Design the right half of a walking toy's gearbox; 200,000 a year. Datum: the seam with the left half, z = 0; x forward, y up, z right, in mm.

- Motor: can 12 wide, 10 high, x −12.5 to 7.5, axis y 6.7, front boss 4. Its tabs reach back to x −15.1, and its wires leave through the top there.
- Crank shaft: 3, at (19.6, 8.5); gear 12.9 across, out to z 4.6.
- Idler: 1.4, at (13.26, 13.3); worm wheel 9.5 across, 2.6 wide, centred on the seam; clutch flange 6 across, out to z 2.4; pinion out to z 4.8.
- Rear axle: 2, at (−19.6, 3).
- Links pass at z 6.4. A 4 mm peg, 6.3 above the axle, reaches in to z 4.7 and swings 15.5° forward and 8.5° back.
- Seats below: y 0.4, on 1.2 mm cross ribs at x −9 and 11.
- A tail flange, underside y 8.8 at x −28.3, needs support.
- Two 0.8 mm wires climb the front.
- Two 2 × 8 tapping screws join the halves from the left, heads seated at z −4.3.

The crank carries up to 28 mN·m. Greased, indoors.

Steel shafts have to run straight in this case, so it is moulded in acetal, with greased holes as bearings. Everything opens along z, which suits a plain two-part mould.

The links leave little width. The outer face is at z = 6.2 and the 1.2 mm wall's inside at 5.0, but the motor reaches 6.0. A window in the wall lets the can bulge through, and its ends hold the motor lengthwise within 0.04 mm.

The crank and idler holes have 0.1 mm play. Hubs lengthen the bearings to 1.4 mm for the crank and 3.2 mm for the axle. A corner is left out from z = 4.4 for the swinging peg.

Two screw bosses, 4.2 mm across, pass the seam by 3 mm. They enter the left half and line the two up. A keel, 1.2 mm deep, drops between the cross ribs and stops the box sliding. A fin at the rear rises to y = 8.8 under the tail. One wall of the wires' channel stands on the front.

The model, in CadQuery:

```python
"""Right gearbox half."""

import math
import cadquery as cq

DRAFT = 0.7
RIB = 1.2
PILOT_D = 1.65
BOSS_D = 4.2
WELL_BOSS = 6.4
PLAY = 0.2
SHAFT_PLAY = 0.1
LEAD_IN = 0.3
TAIL_FLANGE_Z = (8.8, 11.4)
CRADLE_X = (-9, 11)
HIP_X = 19.6
REAR_HIP_Z = 3
MODULE = 0.4
WHEEL_TEETH = 22
PINION_TEETH = 9
GEAR_TEETH = 31
SHIFT = 0.4
WORM_D = 4.4
GEAR_TO = 4.6
HUB_D = 5.4
AXLE_HUB_D = 4.6
IDLER_D = 1.4
CLUTCH_R = (1.5, 3)
MOTOR_D = 12
MOTOR_FLATS = 10
MOTOR_L = 20
MOTOR_BOSS = (4, 0.8)
MOTOR_TAB = (4, 2.6)
MOTOR_X, MOTOR_Z = 7.5, 6.7
CRANK_Z = 8.5
LEVER = 6.3
LEVER_PIN_D = 4
SHAFT_D = 3
REAR_AXLE = (2, 24)
CASE_HALF, CASE_WALL, CASE_BACK, CASE_SEAT, CASE_SCREWS, KEEL = 6.2, 1.2, -22.6, 3, [(21.9, 17.1), (-24.4, 3.7)], 1.2
DRUM_HALF, GEAR_ROOM, FIN_BACK, CHANNEL = 3.2, 0.26, -31.5, (1.8, 5, 1.4)  # the worm wheel's drum, the fin under the tail, and the supply leads' channel: wide, long, deep
PEG_FROM = 4.7
IDLER_Z = MOTOR_Z + (WORM_D + MODULE * WHEEL_TEETH) / 2
IDLER_X = HIP_X - math.sqrt((MODULE * (PINION_TEETH + GEAR_TEETH) / 2 - SHAFT_PLAY / 2) ** 2 - (IDLER_Z - CRANK_Z) ** 2)
DRUM_D = MODULE * (WHEEL_TEETH + 2) + 2 * (GEAR_ROOM + CASE_WALL)
GEAR_CASE_D = MODULE * (GEAR_TEETH + 2 - 2 * SHIFT) + 2 * (GEAR_ROOM + CASE_WALL)
CASE_FOOT, CASE_TOP = (MOTOR_Z + way * (MOTOR_FLATS / 2 + CASE_WALL + SHAFT_PLAY) for way in (-1, 1))
FAR = 50


def tan(degrees):
    return math.tan(math.radians(degrees))


def span(middle, width):
    return middle - width / 2, middle + width / 2


def pin(at, d, start, end):
    """A plain round pin or hole."""
    return cq.Workplane(origin=(*at, start)).circle(d / 2).extrude(end - start)


def post(at, d, tip, root):
    """A round boss or well of diameter d at its tip, which widens by the draft toward its root."""
    tip_r, root_r = d / 2, d / 2 + abs(root - tip) * tan(DRAFT)
    low_r, high_r = (tip_r, root_r) if tip < root else (root_r, tip_r)
    return cq.Workplane(obj=cq.Solid.makeCone(low_r, high_r, abs(root - tip), cq.Vector(*at, min(tip, root)), cq.Vector(0, 0, 1)))


def pilot(at, mouth, floor):
    """A drafted hole for a tapping screw, with its lead-in."""
    return (
        cq.Workplane("XZ", origin=(*at, 0))
        .polyline([
            (0, mouth),
            (PILOT_D / 2 + LEAD_IN, mouth),
            (PILOT_D / 2, mouth + LEAD_IN),
            (PILOT_D / 2 - (floor - mouth) * tan(DRAFT), floor),
            (0, floor),
        ])
        .close()
        .revolve(360, (0, 0), (0, 1))
    )


def block(xs, ys, zs):
    return cq.Workplane(origin=(xs[0], ys[0], zs[0])).box(*(b - a for a, b in (xs, ys, zs)), centered=False)


def rib(xs, ys, tip, root):
    """A rib or pocket that spans xs and ys at its tip, and widens by the draft toward its root."""
    grow = 2 * abs(root - tip) * tan(DRAFT)
    foot = cq.Plane((sum(xs) / 2, sum(ys) / 2, root), (1, 0, 0), (0, 0, tip - root))
    return cq.Workplane(foot).rect(xs[1] - xs[0] + grow, ys[1] - ys[0] + grow).extrude(abs(root - tip), taper=DRAFT)


CRANK_AT, IDLER_AT, AXLE_AT = (HIP_X, CRANK_Z), (IDLER_X, IDLER_Z), (-HIP_X, REAR_HIP_Z)
MOTOR_BACK = MOTOR_X - MOTOR_L


def case_body(wall=0):
    """The outline of a gearbox half, a wall inside its skin."""
    tip, root = CASE_HALF - wall, 0
    body = (
        rib((CASE_BACK + wall, HIP_X), span(MOTOR_Z, MOTOR_FLATS + SHAFT_PLAY / 2 + 2 * (CASE_WALL - wall)), tip, root)
        .union(post(IDLER_AT, DRUM_D - 2 * wall, DRUM_HALF - wall, root))
        .union(post(IDLER_AT, 2 * (CLUTCH_R[1] + 2 * PLAY + CASE_WALL - wall), tip, root))
        .union(post(CRANK_AT, GEAR_CASE_D - 2 * wall, tip, root))
    )
    if not wall:
        for at in CASE_SCREWS:
            body = body.union(post(at, WELL_BOSS, tip, root))
    return body


def wire_notch():
    """Lets the motor's wires out of the top."""
    return block(span(MOTOR_BACK - MOTOR_TAB[1], 2.2), span(CASE_TOP - CASE_WALL / 2, 2 * CASE_WALL), (0, KEEL))


def peg_room():
    """The corner that is left out for the peg of the rear carrier, which reaches past the link."""
    return block((-FAR, -HIP_X + LEVER_PIN_D + PLAY), (REAR_HIP_Z + LEVER - LEVER_PIN_D / 2 - 3 * PLAY, FAR), (PEG_FROM - 1.5 * PLAY, FAR))


def wire_channel(start, end):
    """The outline of the channel that holds the supply leads on the gearbox's front, far from the links."""
    front = HIP_X + GEAR_CASE_D / 2
    return block((front - CASE_WALL * 0.75, front + CHANNEL[2]), span(CRANK_Z, CHANNEL[1]), (start, end))


inside, outside = CASE_HALF - CASE_WALL, CASE_HALF
low, high = span(MOTOR_Z, MOTOR_FLATS)

room = case_body(CASE_WALL).cut(
    rib((MOTOR_X + 0.15, MOTOR_X + 0.15 + CASE_WALL), (CASE_FOOT, MOTOR_Z + MOTOR_BOSS[0] / 2 + CASE_WALL), 0, outside)
)
for ys in ((CASE_FOOT, low + 2), (high - 2, CASE_TOP)):
    room = room.cut(rib((MOTOR_BACK - 0.15 - CASE_WALL, MOTOR_BACK - 0.15), ys, 0, outside))
room = room.cut(post(AXLE_AT, AXLE_HUB_D, CASE_SEAT, outside)).cut(post(CRANK_AT, HUB_D, GEAR_TO + PLAY, outside))
for at in CASE_SCREWS:
    room = room.cut(post(at, BOSS_D, 0, outside))

half = (
    case_body()
    .union(wire_channel(CHANNEL[0] / 2, CHANNEL[0] / 2 + RIB))
    .cut(room)
    .union(block((CRADLE_X[0] + RIB / 2 + SHAFT_PLAY / 2, CRADLE_X[1] - RIB / 2 - SHAFT_PLAY / 2), (CASE_FOOT - KEEL, CASE_FOOT + 0.3), (0, KEEL)))
    .union(block((FIN_BACK, CASE_BACK + 0.3), (CASE_SCREWS[1][1], TAIL_FLANGE_Z[0]), (0, KEEL)))
    .cut(block((MOTOR_BACK - 0.04, MOTOR_X + 0.04), span(MOTOR_Z, 2 * math.sqrt((MOTOR_D / 2 + 0.05) ** 2 - inside**2)), (inside, outside)))
    .cut(wire_notch())
    .cut(peg_room())
    .cut(
        cq.Workplane("YZ", origin=(MOTOR_X + CASE_WALL / 2, MOTOR_Z, 0))
        .circle((MOTOR_BOSS[0] + SHAFT_PLAY) / 2)
        .extrude(CASE_WALL, both=True)
    )
)
for at, d in ((CRANK_AT, SHAFT_D + SHAFT_PLAY), (IDLER_AT, IDLER_D + SHAFT_PLAY), (AXLE_AT, REAR_AXLE[0] + SHAFT_PLAY / 2)):
    half = half.cut(pin(at, d, 0, outside))
for at in CASE_SCREWS:
    half = half.union(pin(at, BOSS_D, -CASE_SEAT, 0).faces("<Z").chamfer(LEAD_IN))
    half = half.cut(pilot(at, -CASE_SEAT, inside))

result = half
```
